You are designing the output table of a small rotary actuator. Heights are from its base, on the axis; angles from +X.

Below:
- bearing inner ring, 20 mm bore, top at 37; the table must clamp it
- pinion head inside the ring, top at 34.5, with six M2.5 threads at radius 6 from 30 degrees, a 2.5 mm pin standing 3 mm proud at (7.3, 0), and a 6 mm hole for a hose
- fixed retainer, 46 mm across with a 29 mm bore, top at 38.5

Beside the table, toward -Y, a fixed absorber holder rises to 46.5. It is hollowed to a radius of 23.2 mm about the axis.

Tool face at 47: eight M5 threads on a 32 mm circle from 0 degrees, recess 20 H9 x 4, and a 3 H9 slot centred from radius 15 to 17 at 202.5 degrees.

A stop arm 15.4 mm wide seats at radius 19.5, at 0 or -90 degrees, with two M4 screws 10 mm apart at height 42.

Loads: 1.8 N m, 78 N sideways or inward at the face, and about 95 N on the arm at radius 40. Indoors; 2,000 a year.

Nearly every locating face is round and shares one axis, so the table is turned from 6061-T6, then milled and drilled, and anodised. Recess and slot are cut 0.03 and 0.02 mm over nominal, so that they are H9 after coating.

The plate is 45 mm across and 8 mm thick, 0.5 mm above the retainer. A 23 mm shoulder bears on the inner ring. The pilot inside the ring stops 0.2 mm short of the pinion, so the six screws clamp the ring and do not close metal on metal.

Those screws sit in a 17.4 mm pocket below the recess. Their 2.5 mm heads end 0.2 mm under its floor, clear of any tool spigot. The pin alone could carry the torque: 1.8 N m at 7.3 mm is 247 N, or 50 MPa in shear.

Two flat-bottomed notches, 15.6 mm wide, key the arm. Its M4 threads pass 0.5 mm from the nearest tool thread. That wall is thin, but both patterns are given.

The model, in CadQuery:

```python
"""Table."""

import cadquery as cq

PITCH = {2.5: 0.45, 3: 0.5, 4: 0.7, 5: 0.8, 8: 1.25}
TAP_DRILL = {2.5: 2.05, 3: 2.5, 4: 3.3, 5: 4.2, 8: 6.8}
CLEAR = {2.5: 2.9, 3: 3.4, 4: 4.3, 5: 5.5}
TAP_RUN = 1.7  # pitches drilled beyond a thread
LEAD_IN = 0.4
SLIP = 0.03
PIN_SLOT_W, PIN_SLOT_RUN, PIN_SLOT_DEPTH = 3.02, 2, 3.5  # 3 H9 locating slots
RECESS_ROOM = 0.03
SIDES = (1, -1)

LARGE_BORE = 20
LARGE_W = 7
LARGE_Z = 30
SHAFT_BORE, END_FLOAT = 6, 0.3  # hole through the table; depth added to the pin's hole
PINION_TOP = 34.5
RING_NIP = 0.2  # gap above the pinion; the step from the shoulder to the foot is held to 0.03 either way
HUB_FOOT = PINION_TOP + RING_NIP
TIMING_PIN_D, TIMING_PIN_L, TIMING_PIN_AT = 2.5, 6, (7.3, 0, PINION_TOP)
TIMING_HOLE = (*TIMING_PIN_AT[:2], HUB_FOOT)
HUB_SCREW_R, HUB_SEAT_Z, HUB_POCKET_D, HUB_SHOULDER_D = 6, 40.3, 17.4, 23
TABLE_D, TABLE_T, TABLE_FACE, TABLE_EDGE = 45, 8, 47, 0.5
TABLE_Z = TABLE_FACE - TABLE_T
RECESS_D, RECESS_DEPTH, BOLT_R, TABLE_SLOT = 20, 4, 16, (15, 202.5)  # tool face: 20 H9, 8 x M5 on 32
ARM_SEATS = (0, -90)  # the second takes another arm for a swing of 90 degrees
ARM_ROOT = 19.5
ARM_W = 15.6
ARM_SCREW_Y = 5
ARM_SCREW_Z = 42
ARM_THREAD = 6.5


def turned(points, origin=(0, 0, 0)):
    """Revolves a half section of (radius, height) points about Z."""
    return cq.Workplane("XZ", origin=origin).polyline(points).close().revolve(360, (0, 0, 0), (0, 1, 0))


def reamed(d, depth, origin):
    """A blind dowel hole with its pilot."""
    r, pilot = d / 2, round(d - 0.2, 1) / 2
    return turned([(0, 0), (r + 0.3, 0), (r, 0.3), (r, depth), (pilot, depth), (pilot, depth + 0.6), (0, depth + 0.6)],
                  origin)


def table_profile():
    """The outside, from the pilot in the bearing to the face."""
    pilot, rim, shoulder_z = (LARGE_BORE - SLIP) / 2, TABLE_D / 2, LARGE_Z + LARGE_W
    return [(pilot - LEAD_IN, HUB_FOOT), (pilot, HUB_FOOT + LEAD_IN), (pilot, shoulder_z), (HUB_SHOULDER_D / 2, shoulder_z),
            (HUB_SHOULDER_D / 2, TABLE_Z), (rim - TABLE_EDGE, TABLE_Z), (rim, TABLE_Z + TABLE_EDGE),
            (rim, TABLE_FACE - TABLE_EDGE), (rim - TABLE_EDGE, TABLE_FACE)]


def recess_profile():
    """The inside, from the face down to the seat of the hub screws."""
    recess, pocket, floor = (RECESS_D + RECESS_ROOM) / 2, HUB_POCKET_D / 2, TABLE_FACE - RECESS_DEPTH
    return [(recess + LEAD_IN, TABLE_FACE), (recess, TABLE_FACE - LEAD_IN), (recess, floor),
            (pocket, floor), (pocket, HUB_SEAT_Z)]


def arm_seat():
    """The flat for an arm and its two tapped holes."""
    seat = cq.Workplane("XY", origin=(ARM_ROOT, 0, TABLE_Z)).box(
        TABLE_D - ARM_ROOT, ARM_W, TABLE_T, centered=(False, True, False))
    screws = cq.Workplane("YZ", origin=(ARM_ROOT, 0, ARM_SCREW_Z)).pushPoints([(s * ARM_SCREW_Y, 0) for s in SIDES])
    threads = screws.circle(4 / 2).extrude(-ARM_THREAD, combine=False)
    drills = (
        cq.Workplane("YZ", origin=(ARM_ROOT, 0, ARM_SCREW_Z))
        .pushPoints([(s * ARM_SCREW_Y, 0) for s in SIDES])
        .circle(TAP_DRILL[4] / 2)
        .extrude(-(ARM_THREAD + TAP_RUN * PITCH[4]))
    )
    return seat, threads, drills


table = turned([(SHAFT_BORE / 2, HUB_FOOT), *table_profile(), *recess_profile(), (SHAFT_BORE / 2, HUB_SEAT_Z)])

hub_screws = (
    cq.Workplane("XY", origin=(0, 0, HUB_SEAT_Z))
    .polarArray(HUB_SCREW_R, 30, 360, 6)
    .circle(CLEAR[2.5] / 2)
    .extrude(HUB_FOOT - HUB_SEAT_Z)
)
table_holes = (
    cq.Workplane("XY", origin=(0, 0, TABLE_FACE))
    .polarArray(BOLT_R, 0, 360, 8)
    .circle(5 / 2)
    .extrude(-TABLE_T)
)
pin_slot = (
    cq.Workplane("XY", origin=(0, 0, TABLE_FACE))
    .center(TABLE_SLOT[0] + PIN_SLOT_RUN / 2, 0)
    .slot2D(PIN_SLOT_RUN + PIN_SLOT_W, PIN_SLOT_W)
    .extrude(-PIN_SLOT_DEPTH)
    .rotate((0, 0, 0), (0, 0, 1), TABLE_SLOT[1])
)
table = (
    table.cut(hub_screws)
    .cut(table_holes)
    .cut(reamed(TIMING_PIN_D + SLIP, TIMING_PIN_L / 2 + END_FLOAT, TIMING_HOLE))
    .cut(pin_slot)
)

for angle in ARM_SEATS:
    for tool in arm_seat():
        table = table.cut(tool.rotate((0, 0, 0), (0, 0, 1), angle))

result = table
```
